- Double-acting piston for a miniature gripper: 25 mm bore, 14 mm stroke, up to 7 bar on either side.
- Datum: its rear face.
- Rear stop: a flat boss 16 mm across, which the rear face meets at the end of each opening stroke.
- Bore: 22.5 mm from that boss to the floor. The floor has a 3.5 mm air hole centred 10.2 mm off the axis, which must never be covered.
- Seal: one O-ring, 20 x 2.5 mm.
- Rod: 7.94 mm, hollow, with a socket 6 mm across and 5.2 mm deep. The joint must be airtight.
- A countersunk M4 screw (head 8.96 mm) clamps piston and rod from the rear.
- 1,500 a year; low moving mass helps.

The stroke leaves 8.5 mm of the bore for the piston. I use 8 mm for the body and 0.5 mm for a low hub, 15 mm across. If the piston ever reaches the floor, only the hub touches, and the air hole begins 8.4 mm off the axis, outside it.

The rim is 24.8 mm, so the seal and not the metal runs on the bore. Its groove is 20.8 mm across and 3.3 mm wide, which squeezes the 2.5 mm ring to 2.1 mm, or 16%. A 5 mm long spigot gives the bond to the rod enough length to seal.

The screw's seat is sunk 1.5 mm, so the head never meets the stop. Everything is round, so 6061-T6 bar is turned: rim, groove and spigot in one chucking, then the seat.

CAD program (build123d, mm):

```python
"""Piston."""

from math import hypot
from build123d import *

LEAD_IN = 0.3
BORE_D = 25
PISTON_T, PISTON_PLAY, PISTON_HUB_D, PISTON_HUB_L = 8, 0.2, 15, 0.5
PISTON_GROOVE_D = 20.8
PISTON_GROOVE_W = 3.3
ROD_HOLE_D = 4.3
SPIGOT_D = 6
SPIGOT_PLAY = 0.04
PISTON_SPIGOT_L = 5
PISTON_SCREW_HEAD = 8.96
PISTON_SCREW_SINK = 1.5


def rims(piece, *places):
    """The round edges of a turned piece, each by its radius and height."""
    circles = piece.edges().filter_by(GeomType.CIRCLE)
    return [min(circles, key=lambda edge: hypot(edge.radius - r, edge.arc_center.Z - z)) for r, z in places]


def turned(points, plane=Plane.XZ):
    """The half section of a round piece."""
    with BuildSketch(plane) as section:
        with BuildLine():
            Polyline(*points, close=True)
        make_face()
    return section.sketch


r, hole, seat = (BORE_D - PISTON_PLAY) / 2, ROD_HOLE_D / 2, PISTON_SCREW_HEAD / 2 + PISTON_SCREW_SINK
land, hub, spigot = (PISTON_T - PISTON_GROOVE_W) / 2, PISTON_T + PISTON_HUB_L, (SPIGOT_D - SPIGOT_PLAY) / 2
with BuildPart() as piston:
    revolve(turned([
        (hole, 0), (r, 0), (r, land), (PISTON_GROOVE_D / 2, land), (PISTON_GROOVE_D / 2, PISTON_T - land), (r, PISTON_T - land), (r, PISTON_T),
        (PISTON_HUB_D / 2, PISTON_T), (PISTON_HUB_D / 2, hub), (spigot, hub), (spigot, hub + PISTON_SPIGOT_L), (hole, hub + PISTON_SPIGOT_L)]), Axis.Z)
    chamfer(rims(piston, (r, 0), (r, PISTON_T), (spigot, hub + PISTON_SPIGOT_L)), LEAD_IN)
    chamfer(rims(piston, (hole, 0)), seat - hole)

result = piston.part
```
